We need a door for the side of a toddler's toy cube, two per cube, 400,000 a year. A child opens it with one finger. Datum: the upright hinge axis at mid-height; x toward the free edge, y outward, mm.

- Frames above and below have faces at z ±46, with sockets of 6.3 bore, 18 deep, on the axis. The edges of their skirts dip away from the door in an arc from x 5.5 to 71.5, 1.2 deep at its middle.
- The outer face follows the cube's hollow side: R188 about (38.5, 186.5).
- The neighbouring wall's edge is at x −7.6, y 0 to 5. The gap beside the hinge must stay under 5. The wall also ends the swing, past 90°; there the free edge takes 30 N.
- Shut, the door rests on stops at x 79.5, y −5.1.
- Spring fingers, 1.2 thick with round noses centred at (83.2, −1.9), reach from each frame to |z| 40. They must hold the free edge shut.

One PP moulding can carry plate, post and pins, with the pins on the parting line and the pull across the plate. The pins are 6 mm at the root and taper slightly, so they bear there. A small cone at each root keeps the plate's ends off the frames.

The post is round about the axis. Its barrel is 11.2 mm thick at the middle, which leaves 2.0 mm to the wall's edge, and 3.1 mm at its ends. Four pockets core it out; their rims are the weak spot when the open door is forced.

The plate thickens from 2.4 mm to about 3.4 mm at the hinge. There, 30 N at 77 mm gives 30 × 77 / (90 × 3.34²/6) = 14 MPa; a constant 2.4 mm would see 27 MPa, near yield.

A channel stiffens the free edge and meets the stops. R1 beads at its ends overlap the fingers' noses by 1.2 mm. A 26 mm hole takes the child's finger.

The part in CadQuery (millimetres):

```python
"""Door, shut. The origin is the cube's centre: the hinge axis stands at x -38.5, y -63.5, and y points inward."""

import math

import cadquery as cq

WIDTH, HEIGHT = 140, 138
CORNER_R, WAIST = 24.5, 5
CORNER = WIDTH / 2 - CORNER_R  # centre of a corner
SIDE_R = (CORNER**2 + (CORNER_R - WAIST) ** 2 - CORNER_R**2) / (2 * WAIST)
SIDE = WIDTH / 2 - WAIST + SIDE_R  # centre of a hollow side
PANEL_INSET, CROWN = 3, 1.4  # walls and doors
DRAFT = 0.6
MELT = 1
SKIRT = 22
SCALLOP, SCALLOP_W = 1.2, 66
GAP = HEIGHT - 2 * SKIRT
HOLE_EDGE = 0.5
HINGE_X = 38.5
HINGE_Y = 63.5
POST_R, POST_BELLY_R = 4.5, 5.6
DOOR_T, DOOR_WEDGE = 2.4, 0.8  # the plate thickens by this angle toward the hinge, where it bears on the wall when wide open
DOOR_END, DOOR_EDGE_R, DOOR_PLAY = 44, 3, 0.9 + MELT
CHANNEL_W, CHANNEL_T, MOUTH_Y = 9.5, 1.8, 58.4
FINGER_HOLE_D, FINGER_HOLE_X = 26, 20.5
PIN_D = 6
PIN_L = 10
THRUST_H = 0.55  # cone at each pin's root, which carries the door clear of the skirt
POCKET_W, POCKET_PITCH = 4.6, 22
BEAD_X, BEAD_Y, BEAD_R, BEAD_L = DOOR_END + 0.3, MOUTH_Y + 1, 1, 3.2


def panel(inset, thick):
    """A crowned panel along the outline's -y side."""
    outer, inner = SIDE_R + inset, SIDE_R + inset + thick
    return (
        cq.Workplane("XZ")
        .moveTo(outer, -GAP / 2)
        .threePointArc((outer - CROWN, 0), (outer, GAP / 2))
        .lineTo(inner, GAP / 2)
        .threePointArc((inner - CROWN, 0), (inner, -GAP / 2))
        .close()
        .revolve(30, (0, 0, 0), (0, 1, 0))
        .rotate((0, 0, 0), (0, 0, 1), 75)
        .translate((0, -SIDE, 0))
    )


def door_inside(depth=DOOR_T):
    """All that lies behind the door's plate, which is that thick at the channel."""
    x = DOOR_END - CHANNEL_W
    return panel(PANEL_INSET + depth, 12).rotate((x, -HINGE_Y, 0), (x, -HINGE_Y, 1), -DOOR_WEDGE)


top = GAP / 2 - DOOR_PLAY

# Plate, whose edges follow the dip of the skirts
outline = (
    cq.Workplane("XZ", origin=((DOOR_END - HINGE_X) / 2, -MOUTH_Y, 0))
    .rect(DOOR_END + HINGE_X, 2 * top)
    .extrude(12, taper=DRAFT)
)
dip = SCALLOP - 0.2
dip_r = ((SCALLOP_W / 2 - 2) ** 2 + dip**2) / (2 * dip)
bulge = cq.Workplane("XZ", origin=(0, -MOUTH_Y, 0)).rect(SCALLOP_W, HEIGHT).extrude(12)
for s in (-1, 1):
    bulge = bulge.intersect(
        cq.Solid.makeCone(
            dip_r,
            dip_r - 12 * math.tan(math.radians(DRAFT)),
            12,
            cq.Vector(0, -MOUTH_Y, s * (top + dip - dip_r)),
            cq.Vector(0, -1, 0),
        )
    )
door = panel(PANEL_INSET, 12).intersect(outline.union(bulge))
door = door.faces(">X").edges("<Y").fillet(DOOR_EDGE_R)

# Its inside is hollowed out, but for a channel along the free edge
field = (
    cq.Workplane("XZ", origin=(DOOR_END - CHANNEL_W - WIDTH / 2, -MOUTH_Y + 6, 0))
    .rect(WIDTH, HEIGHT)
    .extrude(18, taper=DRAFT)
)
channel = (
    cq.Workplane("XZ", origin=(DOOR_END - CHANNEL_W / 2, -MOUTH_Y, 0))
    .rect(CHANNEL_W - 2 * CHANNEL_T, 2 * (top - CHANNEL_T))
    .extrude(12, taper=DRAFT)
)
door = door.cut(door_inside().intersect(field)).cut(door_inside().intersect(channel))

# Barrel-shaped hinge post. The pin at each end tapers, so that it bears at its root.
post = (
    cq.Workplane("XZ", origin=(-HINGE_X, -HINGE_Y, 0))
    .moveTo(POST_R, -top - 0.05)
    .threePointArc((POST_BELLY_R, 0), (POST_R, top + 0.05))
    .lineTo(PIN_D / 2, top + THRUST_H)
    .lineTo(PIN_D / 2 - 0.2, top + PIN_L - 2)
    .lineTo(PIN_D / 4, top + PIN_L)
    .lineTo(0, top + PIN_L)
    .lineTo(0, -top - PIN_L)
    .lineTo(PIN_D / 4, -top - PIN_L)
    .lineTo(PIN_D / 2 - 0.2, -top - PIN_L + 2)
    .lineTo(PIN_D / 2, -top - THRUST_H)
    .close()
    .revolve(360, (0, 0, 0), (0, 1, 0))
)
door = door.union(post)

# Pockets core out the post from the outside
flare = 2 * 10 * math.tan(math.radians(1))
pocket = (
    cq.Workplane("XZ", origin=(-HINGE_X, -(HINGE_Y - POST_R + DOOR_T), 0))
    .slot2D(POCKET_PITCH - 2, POCKET_W, 90)
    .workplane(offset=10)
    .slot2D(POCKET_PITCH - 2 + flare, POCKET_W + flare, 90)
    .loft(ruled=True)
)
for k in range(4):
    door = door.cut(pocket.translate((0, 0, (k - 1.5) * POCKET_PITCH)))

# Finger hole
door = door.cut(cq.Workplane("XZ").center(FINGER_HOLE_X, 0).circle(FINGER_HOLE_D / 2).extrude(WIDTH))
door = door.faces("%CYLINDER").edges("not %LINE").fillet(HOLE_EDGE)

# A bead at each end of the free edge clicks past a spring finger
for s in (-1, 1):
    door = door.union(
        cq.Workplane("XY", origin=(BEAD_X, -BEAD_Y, s * (top - BEAD_L / 2 - 0.2))).cylinder(BEAD_L, BEAD_R)
    )

result = door
```
